This is the visible upper body of a round floor robot. Datum: robot centre on the floor, y forward, z up, in mm.

- Sits on the base's rim at z 21.5, radius about 153. Ahead of y = 10 a bumper replaces the outer wall.
- The bumper slides back 4 on two slotted tabs, 17 wide, z 76.2 to 78.3, at (±58, 108).
- Eight base posts have their seats at z 55.4: (±106, 52), (±41, 108), (±102, −85), (66, −115), (−64, −88.5).
- A dirt bin, 145 × 110.5, y −76.5 to 34, z 14.6 to 72.4, drops in from above and rests on the base.
- A lid of radius 138.5, its edge underside at z 79, turns 100° on 3 mm pins at (±82, 64, 76). A finger must get under its rear edge. Two 5 × 2 magnets in it, at (±30, −126), face two in this part.
- A front panel covers the deck ahead of y = 52, holds the hinge pins down and stops the open lid. Its six posts stand at z 71 and are screwed from below: (±58, 108), (±68, 57), (±96, 57).
- A key cap, 60 × 19, rocks 4° either way about (0, 83.5, 78.4) and presses switches under the deck at (±14, 83.5).
- Latches of the bin's cover, at x = 0, stand out from the bin's rear wall by 6.6, down to z 49.2, and from its front wall by 2.8, down to z 56.4. An air duct, 90 wide and up to z 24.4, runs rearward from under the bin.
- A charging jack sits in a tab of the base, 14 wide and up to z 38.3, on the right, 31.5° toward the rear. This part holds it down.
- A foot may press with 200 N.
- 50,000 a year.

One moulding has to be outer wall, deck and bin well, so everything is drawn along z. ABS gives a good visible surface and takes thread-forming screws. The wall is 2.5 mm thick and leans about 1°.

The deck's top lies at z 76, 3 mm under the lid's edge. The well hangs from it with 2 mm walls, 0.7 mm round the bin, and is open below because the base carries the bin.

Eight bosses run down from the deck to the base's posts and taper from 6.9 to 6.3 mm. If one took the whole 200 N, the 27 mm² round the 2.3 mm pilot at its foot would see 7.5 MPa.

In front, the deck ends in an apron that reaches down to z 34.5 behind the bumper. Two 9.8 mm collars stand in the bumper's slots and guide its stroke. Openings in the deck between the pins' seats give the lid's hinges room to swing, and a scoop at the rear, 26 mm wide and down to z 70, admits the finger.

CAD program (build123d, mm):

```python
"""Top shell."""

import math
from functools import cache
from build123d import *

def pair(x, y):
    """A place on the right and its twin on the left."""
    return [(x, y), (-x, y)]


def polar(radius, angle, about=(0, 0)):
    return (about[0] + radius * math.cos(math.radians(angle)), about[1] + radius * math.sin(math.radians(angle)))


def lean(height, angle=1):
    """How far a drafted wall moves over its height."""
    return height * math.tan(math.radians(angle))


WALL = 2.5
THIN = 2.0
DRAFT = 1
PILOT, CLEAR, BOSS = 2.3, 3.2, 6.2  # for 2.9 thread-forming screws
SIDES = {"Right": 1, "Left": -1}
SEAM_Y = 52
SHELL_R, RIM_Z, SHELL_END_Y = 154.5, 21.5, 10
KEY_Y = 83.5
KEY_L = 60
KEY_W = 19
KEY_X = 14
JACK_ANGLE = -31.5
JACK_TAB_W = 14
JACK_TAB_Z = 38.3
SCOOP = [(13.5, -126, 3), (13.5, -137.5, 6), (7.5, -144.5, 5)]  # half of the finger scoop
SCOOP_Z = 70
FLOOR_Z = 10
CHASSIS_R = 153
FLOOR_T = 3.2  # of floor and rim
FLOOR_TOP = FLOOR_Z + FLOOR_T
TIED_TOWERS = pair(102, -85) + [(66, -115)]
TOWERS = pair(106, 52) + pair(41, 108) + TIED_TOWERS + [(-64, -88.5)]
TOWER_Z = 55.4
JACK_FACE_R = 152.1
DECK_Z, DECK_FRONT_R, APRON_Z = 76, 133, 34.5
DECK_UNDER = DECK_Z - WALL
HINGE_X = 82
HINGE_Y = 64
HINGE_W = 16
HINGE_PIN = 3
MAGNETS, MAGNET_D, MAGNET_H, MAGNET_SUNK = pair(30, -126), 5, 2, 0.2  # 3.6 N for each facing pair: at the lid's edge a finger needs 7 N, and a share of the lid's weight
TAB_X = 58
TAB_Y = 108
TAB_END_Y = 97
TAB_Z = (76.2, 78.3)
TAB_SPRING_D = 5
TAB_SPRING_L = 18
COLLAR_D = 9.8
PANEL_RIB_Y, CUP_Z = SEAM_Y + 5, 71
PANEL_POSTS = pair(TAB_X, TAB_Y) + pair(HINGE_X - 14, PANEL_RIB_Y) + pair(HINGE_X + 14, PANEL_RIB_Y)  # one on each side of a lid stop
KEY_PIVOT_Z = 78.4
TRUNNION_D = 3.2
KEY_ROCK = 4
STRIP_SOCKET = (143, 8.5)  # radius, and angle from the front
BIN_L = 145
BIN_Y = (-76.5, 34)
CATCH_Z = 59
THUMB = (5.6, 50)
LATCHES = [(BIN_Y[0], -1, 12), (BIN_Y[1], 1, 20)]  # of the bin's cover: the bin's wall, way out, width
DUCT_Z = 22.4
CUT, COMMON = Mode.SUBTRACT, Mode.INTERSECT


def outline(*corners):
    """A closed outline through corners (x, y), or (x, y, radius) where it is rounded."""
    with BuildSketch() as plan:
        Polygon(*[c[:2] for c in corners], align=None)
        for x, y, radius in (c for c in corners if len(c) == 3):
            fillet(plan.vertices().sort_by_distance((x, y, 0))[0], radius)
    return plan.sketch


def rect(length, width, *places, r=0):
    with BuildSketch() as plan:
        with Locations(*(places or [(0, 0)])):
            RectangleRounded(length, width, r) if r else Rectangle(length, width)
    return plan.sketch


def between(xs, ys, r=0):
    """A rectangle given by its sides."""
    return rect(abs(xs[1] - xs[0]), abs(ys[1] - ys[0]), (sum(xs) / 2, sum(ys) / 2), r=r)


def rounds(d, *places):
    with BuildSketch() as plan:
        with Locations(*(places or [(0, 0)])):
            Circle(d / 2)
    return plan.sketch


def sector(inner, outer, middle, half, r=0):
    """A piece of a ring about the direction middle."""
    with BuildSketch() as plan:
        with BuildLine():
            for radius in (inner, outer):
                CenterArc((0, 0), radius, middle - half, 2 * half)
            for angle in (middle - half, middle + half):
                Line(polar(inner, angle), polar(outer, angle))
        make_face()
        if r:
            fillet(plan.vertices(), r)
    return plan.sketch


def grown(sketch, by):
    with BuildSketch() as plan:
        add(sketch)
        offset(amount=by)
    return plan.sketch


def rise(sketch, z0, z1, draft=DRAFT, mode=Mode.ADD):
    """Extrudes an outline from height z0 up or down to z1; it narrows on the way by the draft."""
    way = (0, 0, math.copysign(1, z1 - z0))
    bodies = extrude(Pos(0, 0, z0) * sketch, abs(z1 - z0), dir=way, mode=Mode.PRIVATE).solids()
    if draft:
        bodies = [body.draft(body.faces() - body.faces().filter_by(Plane.XY), Plane((0, 0, z0), z_dir=way), draft) for body in bodies]
    add(bodies, mode=mode)


def bore(d, places, z0, z1):
    """Straight holes between two heights."""
    rise(rounds(d, *places), z0, z1, 0, CUT)


def pilot(d, places, z0, z1):
    """Holes for thread-forming screws: straight as far as the screw reaches, and drafted beyond."""
    grip = z0 + math.copysign(min(abs(z1 - z0), 3.5 * d), z1 - z0)
    bore(d, places, z0, grip)
    if abs(z1 - grip) > 0.1:
        rise(rounds(d, *places), grip, z1, 0.6, CUT)


def spin(*corners, mode=Mode.ADD):
    """Revolves a section (radius, height) about z."""
    add(revolve(Plane.XZ * outline(*corners), Axis.Z, mode=Mode.PRIVATE), mode=mode)


def across(sketch, x0, x1, mode=Mode.ADD):
    """Extrudes an outline (y, z) along x."""
    add(extrude(Plane.YZ.offset(x0) * sketch, x1 - x0, dir=(1, 0, 0), mode=Mode.PRIVATE), mode=mode)


def along(sketch, y0, y1, mode=Mode.ADD):
    """Extrudes an outline (x, z) along y."""
    add(extrude(Plane.XZ.offset(-y0) * sketch, y1 - y0, dir=(0, 1, 0), mode=Mode.PRIVATE), mode=mode)


JACK = Rot(0, 0, JACK_ANGLE)
SHELL_OUT = [(SHELL_R, RIM_Z), (153.6, 74.5, 12), (148.6, 81, 3.4), (143.5, 77.2, 7), (137.5, 78.2, 1), (136.8, DECK_Z)]
SHELL_IN = [(SHELL_R - WALL, RIM_Z), (151.1, 73.6, 9.5), (148.2, 77.7, 1), (144, 74.7, 8), (139.6, 75.3, 0.8), (138.6, DECK_UNDER)]


def bin_plan(grow=0):
    return between((-BIN_L / 2 - grow, BIN_L / 2 + grow), (BIN_Y[0] - grow, BIN_Y[1] + grow), 12 + grow)


def midway(outer, inner):
    return [((a[0] + b[0]) / 2, (a[1] + b[1]) / 2) for a, b in zip(outer, inner)]


@cache
def shell_middle():
    """All that lies under the middle of the shell's wall, up to just above the underside of its deck."""
    section = midway(SHELL_OUT, SHELL_IN)[:-1]
    with BuildPart() as form:
        spin((0, 0), (section[0][0], 0), *section, (137.9, DECK_UNDER + 0.6), (0, DECK_UNDER + 0.6))
    return form.part


def bumper_room():
    """What the bumper takes of the shell's front."""
    with BuildPart() as room:
        across(outline((SHELL_END_Y, 0), (SHELL_END_Y - lean(100, 0.5), 100), (300, 100), (300, 0)), -300, 300)
        spin((0, 0), (DECK_FRONT_R + lean(APRON_Z, 0.6), 0), (DECK_FRONT_R - lean(100 - APRON_Z, 0.6), 100), (0, 100), mode=CUT)
    return room.part


@cache
def shell_pockets(share):
    """The hollows that open upward, with a share of their walls: bin well, finger scoop, cups and troughs."""
    wall, top = THIN * share, DECK_Z - 1 if share else DECK_Z + 0.1
    with BuildPart() as pockets:
        rise(bin_plan(0.7 + wall), top, FLOOR_TOP + 0.5 - (share < 1))
        for (y, way, width), reach, foot in zip(LATCHES, (THUMB[0] + 2.4, 4.2), (THUMB[1] - 1.5, CATCH_Z - 4)):  # room for the bin's latches
            rise(between((-width / 2 - 7 - wall, width / 2 + 7 + wall), (y - 6 * way, y + way * (reach + wall)), 1.5 + wall), top, foot - wall)
        with BuildPart():
            rise(grown(outline(*SCOOP, *[(-x, y, r) for x, y, r in SCOOP[::-1]]), wall + 0.01), 79, SCOOP_Z - wall, 8)
            if share == 1:
                add(shell_middle(), mode=COMMON)
        rise(rounds(BOSS + 0.6 + 2 * wall, *PANEL_POSTS), top, CUP_Z - wall, 2)
        rise(rounds(MAGNET_D + 0.1 + 2 * wall, *MAGNETS), top, DECK_Z - MAGNET_H - MAGNET_SUNK - 0.8 * wall, 0)
    return pockets.part


def duct_notch():
    with BuildPart() as notch:
        rise(between((-49, 49), (BIN_Y[0] - 8, BIN_Y[0] + 4)), 0, DUCT_Z + THIN + 0.6, 3)
    return notch.part


def jack_notch():
    with BuildPart() as notch:
        with Locations(JACK):
            rise(between((CHASSIS_R - FLOOR_T - 0.5, 200), (-JACK_TAB_W / 2 - 0.25, JACK_TAB_W / 2 + 0.25)), RIM_Z - 1, JACK_TAB_Z + 0.2, 0.7)
    return notch.part


spring_y = TAB_END_Y - TAB_SPRING_L
with BuildPart() as shell:
    spin(*SHELL_OUT, (0, DECK_Z), (0, DECK_UNDER), *SHELL_IN[::-1])
    with BuildPart():  # an apron behind the bumper, with a notch for the cable of its sensors
        rise(sector(DECK_FRONT_R - WALL - 0.5, DECK_FRONT_R + 2, 90, 69.5), DECK_UNDER + 0.1, APRON_Z, 1.2)
        rise(rect(16, 20, polar(DECK_FRONT_R, 90 + STRIP_SOCKET[1])), APRON_Z - 1, APRON_Z + 11, 3, CUT)
    add(bumper_room(), mode=CUT)
    rise(rect(1.8, 50, *pair(46, -103)), DECK_UNDER + 0.1, DECK_UNDER - 7)  # ribs under the deck
    rise(rect(150, 1.8, (0, 74)), DECK_UNDER + 0.1, DECK_UNDER - 1.5)
    with BuildPart():  # the rib that holds the jack down
        with Locations(JACK):
            rise(between((JACK_FACE_R - 3.6, SHELL_R), (-1.05, 1.05)), 80, JACK_TAB_Z + 0.2, 0.6)
        add(shell_middle(), mode=COMMON)
    add(jack_notch(), mode=CUT)
    add(shell_pockets(1))
    rise(rounds(BOSS + 0.7, *TOWERS), DECK_UNDER + 0.1, TOWER_Z)
    for side in SIDES.values():
        x = side * HINGE_X
        rise(rect(HINGE_W + 17, 6.5, (x, HINGE_Y)), DECK_UNDER + 0.1, DECK_UNDER - 1.2, 5)
        rise(between((side * TAB_X - 4.2, side * TAB_X + 4.2), (spring_y - THIN, spring_y)), DECK_Z - 0.1, DECK_Z + 3.6)  # seat of a bumper spring
        with Locations((side * TAB_X, TAB_Y)):  # the collar that holds the bumper against its spring, round a post of the panel
            inner, outer, top = BOSS / 2 + 0.3, COLLAR_D / 2, TAB_Z[1] + 0.5
            spin((inner, DECK_Z - 0.1), (outer, DECK_Z - 0.1), (outer - 0.03, top - 0.4), (outer - 0.35, top), (inner + 0.2, top))
        along(rounds(TAB_SPRING_D + 0.4, (side * TAB_X, sum(TAB_Z) / 2)), spring_y, TAB_END_Y + 1, CUT)
        rise(between((x - HINGE_W / 2 - 0.3, x + HINGE_W / 2 + 0.3), (42, HINGE_Y + 7.5), 0.6), DECK_Z + 0.1, DECK_UNDER - 2, 0.6, CUT)
        across(rounds(HINGE_PIN + 0.2, (HINGE_Y, DECK_Z)), x - 14.3, x + 14.3, CUT)
    trunnions = [(0, KEY_Y + s * (KEY_W / 2 + 2.2)) for s in (1, -1)]
    rise(rect(7, 2.4, *trunnions), DECK_Z - 0.1, KEY_PIVOT_Z)
    along(rounds(TRUNNION_D + 0.2, (0, KEY_PIVOT_Z)), KEY_Y - KEY_W, KEY_Y + KEY_W, CUT)
    stop = KEY_L / 2 - 1
    rise(rect(2, 3, *pair(stop, KEY_Y)), DECK_Z - 0.1, KEY_PIVOT_Z - lean(stop + 1, KEY_ROCK))  # the key cap's stops
    add(shell_pockets(0), mode=CUT)
    add(duct_notch(), mode=CUT)
    pilot(PILOT, TOWERS, TOWER_Z, DECK_UNDER)
    bore(CLEAR, PANEL_POSTS, CUP_Z - 3, CUP_Z + 1)
    bore(5, pair(KEY_X, KEY_Y), DECK_UNDER - 1, DECK_Z + 1)

result = shell.part
```
